A small servo drives a lifting screw through a toothed belt. Its mount stands on top of an aluminium arm and must let the belt be tensioned. The datum is the motor's shaft where it leaves the motor's face.

- The motor hangs shaft upward: body 40 mm square, spigot 30 mm, four holes on a 46 mm circle. M4 screws come from below and reach 7 mm past its face.
- The arm's top is 21 mm below the datum. Its front face is 21 mm behind the shaft, and the arm is 50 mm deep.
- The arm has two M5 threads, 39 mm behind the shaft, at 15 mm toward the lifting screw and 7 mm away from it.
- A 14 mm well for one of the arm's own screws opens in its top, centred 33 mm behind the shaft and 21 mm to the side away from the lifting screw. The screw's head lies deep inside.
- The belt runs along the arm, 24 mm above the datum, and pulls with up to 200 N. It needs 2 mm of adjustment each way.
- A belt guard begins 16 mm above the datum.
- 60 needed yearly.

The motor hangs in front of the arm while its screws enter the arm's top, so the mount is a shelf on a solid foot. It is milled from 6061-T6. Foot, motor face and spigot bore are cut in one holding, which keeps the shaft square to the arm.

The shelf is 8 mm thick and 46 mm wide, with a 30 mm bore. The M4 threads go through and hold the screws' full 7 mm. With a 1 mm washer and a 5 mm screw head, the top reaches 14 mm, 2 mm under the guard.

The foot is 26 mm deep and begins 25 mm behind the shaft. That is 5 mm clear of the motor and within the arm's depth. About a tenth of the foot lies over the screw well, so the arm's screw is tightened before the mount goes on. A 3 mm radius joins it to the shelf.

Two slots, 6 mm wide, let the mount slide 2 mm each way along the belt. They are milled half from each side, because the foot is 29 mm high there.

CAD program (build123d, mm):

```python
"""Motor mount. Slides along the arm's top to tension the belt."""

import math
from dataclasses import dataclass
from functools import cache
from build123d import *

RIGHT = Vector(1, 0, 0)
BACK = Vector(0, 1, 0)
UP, DOWN = Vector(0, 0, 1), Vector(0, 0, -1)
ORIGIN = (0, 0, 0)
CUT = Mode.SUBTRACT
CAP = "ISO4762"
BUTTON = "ISO7380"
SUNK = "ISO10642"
PITCH = {2.5: 0.45, 3: 0.5, 4: 0.7, 5: 0.8, 6: 1, 8: 1.25, 10: 1.5, 16: 2}
CAP_HEAD = {2.5: (4.5, 2), 3: (5.5, 2.5), 4: (7, 3), 5: (8.5, 4), 6: (10, 5), 8: (13, 6)}  # across, key
BUTTON_HEAD = {3: (5.7, 2), 4: (7.6, 2.5), 5: (9.5, 3)}
LEAD_IN, ROOT_R = 0.5, 3


@dataclass(frozen=True)
class Servo:
    """Catalogue sizes of a square servo motor."""
    size: float
    length: float
    flange: float
    circle: float
    hole: float
    spigot: float
    spigot_h: float
    shaft: float
    shaft_l: float


SERVO_40 = Servo(40, 110, 5, 46, 4.5, 30, 2.5, 8, 25)
DIE_X = -112  # the lifting screw's place along the arm
ARM_FACE = 45
ARM_UNDER = 490
ARM_H = 100
ARM_TOP = ARM_UNDER + ARM_H
LIFT_Y = 24
BELT_CENTRES = 205
LIFT_MOTOR_X, LIFT_MOTOR_Z, MOUNT_W, MOUNT_T, MOUNT_BACK = DIE_X + BELT_CENTRES, 611, 46, 8, 75
BELT_TAKE_UP = 2
MOUNT_WASHER = (5.3, 10, 1)


def about(middle, size):
    """The two ends of a size that is centred on middle."""
    return middle - size / 2, middle + size / 2


def polar(radius, angle):
    return radius * math.cos(math.radians(angle)), radius * math.sin(math.radians(angle))


def circle_of(diameter, angles=(45, 135, 225, 315)):
    return [polar(diameter / 2, a) for a in angles]


def facing(point, way, across=None):
    """A place whose z axis points along way."""
    return Plane(origin=point, z_dir=way, x_dir=across or (BACK if abs(way.X) > 0.5 else RIGHT)).location


def boss(points, way, diameter, length, mode=Mode.ADD):
    with Locations(*[facing(p, way) for p in points]):
        Cylinder(diameter / 2, length, align=(Align.CENTER, Align.CENTER, Align.MIN), mode=mode)


def bore(points, way, diameter, depth):
    boss(points, way, diameter, depth, CUT)


def chamfered_mouths(points, way, diameter, size=LEAD_IN):
    with Locations(*[facing(p, way) for p in points]):
        Cone(diameter / 2 + size, diameter / 2, size, align=(Align.CENTER, Align.CENTER, Align.MIN), mode=CUT)


def outline(*corners):
    """A sketch through corners (u, v), rounded where a radius follows."""
    with BuildSketch(mode=Mode.PRIVATE) as shape:
        Polygon(*[c[:2] for c in corners], align=None)
        for u, v, radius in (c for c in corners if len(c) == 3):
            fillet(shape.vertices().sort_by_distance((u, v, 0))[0], radius)
    return shape.sketch


def slot(start, end, width):
    a, b = Vector(start), Vector(end)
    with BuildSketch(mode=Mode.PRIVATE) as shape:
        SlotCenterPoint((a + b) / 2, b, width)
    return shape.sketch


def hexagon(flats):
    return outline(*circle_of(flats / math.cos(math.radians(30)), range(0, 360, 60)))


def prism(sketch, axis, span, mode=Mode.ADD):
    """Extrudes a sketch along "X" (drawn in y, z), "Y" (x, z) or "Z" (x, y)."""
    plane, way = {"X": (Plane.YZ, RIGHT), "Y": (Plane.XZ, BACK), "Z": (Plane.XY, UP)}[axis]
    extrude(Pos(way * min(span)) * (plane * sketch), amount=abs(span[1] - span[0]), dir=way, mode=mode)


def turned(*corners, mode=Mode.ADD):
    """Revolves corners (radius, z) about z."""
    revolve(Plane.XZ * outline(*corners), Axis.Z, mode=mode)


@dataclass
class Screws:
    """Like screws that do one job: the way their shanks point, and the seats of their heads in the machine."""
    name: str
    standard: str
    d: float
    length: float
    way: Vector
    seats: list

    def seen_from(self, at):
        """Seats and way in the coordinates of the piece that lies at this place."""
        plane = Plane(at)
        return [plane.to_local_coords(Vector(p)) for p in self.seats], plane.to_local_coords(plane.origin + self.way)

    def copies(self):
        return [facing(p, -self.way) * make_screw(self.standard, self.d, self.length) for p in self.seats]

    @property
    def names(self):
        return [f"{self.name}-{k + 1}" for k in range(len(self.seats))]


def tapped_holes(at, *sets, past=3):
    """Threads that run so many pitches past the screws' tips."""
    for screws in sets:
        bore(*screws.seen_from(at), screws.d, screws.length + past * PITCH[screws.d])


AT_LIFT_MOTOR = Pos(LIFT_MOTOR_X, LIFT_Y, LIFT_MOTOR_Z)
MOUNT_SCREWS = Screws("Motor mount screw", CAP, 5, 40, DOWN, [(x, ARM_FACE + 18, LIFT_MOTOR_Z + MOUNT_T + MOUNT_WASHER[2]) for x in about(LIFT_MOTOR_X - 4, 22)])
LIFT_MOTOR_SCREWS = Screws("Lift motor screw", CAP, 4, 12, UP, [(LIFT_MOTOR_X + u, LIFT_Y + v, LIFT_MOTOR_Z - SERVO_40.flange) for u, v in circle_of(SERVO_40.circle)])


@cache
def make_screw(standard, d, length):
    r, lead = d / 2, min(0.12 * d, 0.6)
    shank = [(0, -length), (r - lead, -length), (r, lead - length)]
    with BuildPart() as screw:
        if standard == CAP:
            (head, key), top = CAP_HEAD[d], d
            turned(*shank, (r, 0), (head / 2, 0), (head / 2, 0.9 * top), (0.45 * head, top), (0, top))
        elif standard == BUTTON:
            (head, key), top = BUTTON_HEAD[d], 0.55 * d
            with BuildSketch(Plane.XZ):
                with BuildLine():
                    Polyline((0.62 * key, top), (0, top), *shank, (r, 0), (head / 2, 0), (head / 2, 0.15 * top))
                    RadiusArc((0.62 * key, top), (head / 2, 0.15 * top), 0.55 * head)
                make_face()
            revolve(axis=Axis.Z)
        elif standard == SUNK:
            key, top = BUTTON_HEAD[d][1], 0
            turned(*shank, (r, -0.62 * d), (1.12 * d, 0), (0, 0))
        else:
            key, top = d / 2, 0
            turned(*shank, (r, 0), (0, 0))
        prism(hexagon(key), "Z", (top - d * (0.55 if standard == CAP else 0.35), top), CUT)
    return screw.part


front, step, back, foot = -SERVO_40.size / 2 - 1, ARM_FACE - LIFT_Y + 4, MOUNT_BACK - LIFT_Y, ARM_TOP - LIFT_MOTOR_Z
with BuildPart() as mount:
    prism(outline((front, 0), (step, 0, ROOT_R), (step, foot), (back, foot), (back, MOUNT_T), (front, MOUNT_T)), "X", about(0, MOUNT_W))
    Hole(SERVO_40.spigot / 2)
    chamfered_mouths([ORIGIN], UP, SERVO_40.spigot)
    for seat in MOUNT_SCREWS.seen_from(AT_LIFT_MOTOR)[0]:
        prism(slot((seat.X - BELT_TAKE_UP, seat.Y), (seat.X + BELT_TAKE_UP, seat.Y), 6), "Z", (foot, MOUNT_T), CUT)
    tapped_holes(AT_LIFT_MOTOR, LIFT_MOTOR_SCREWS)

result = mount.part
```
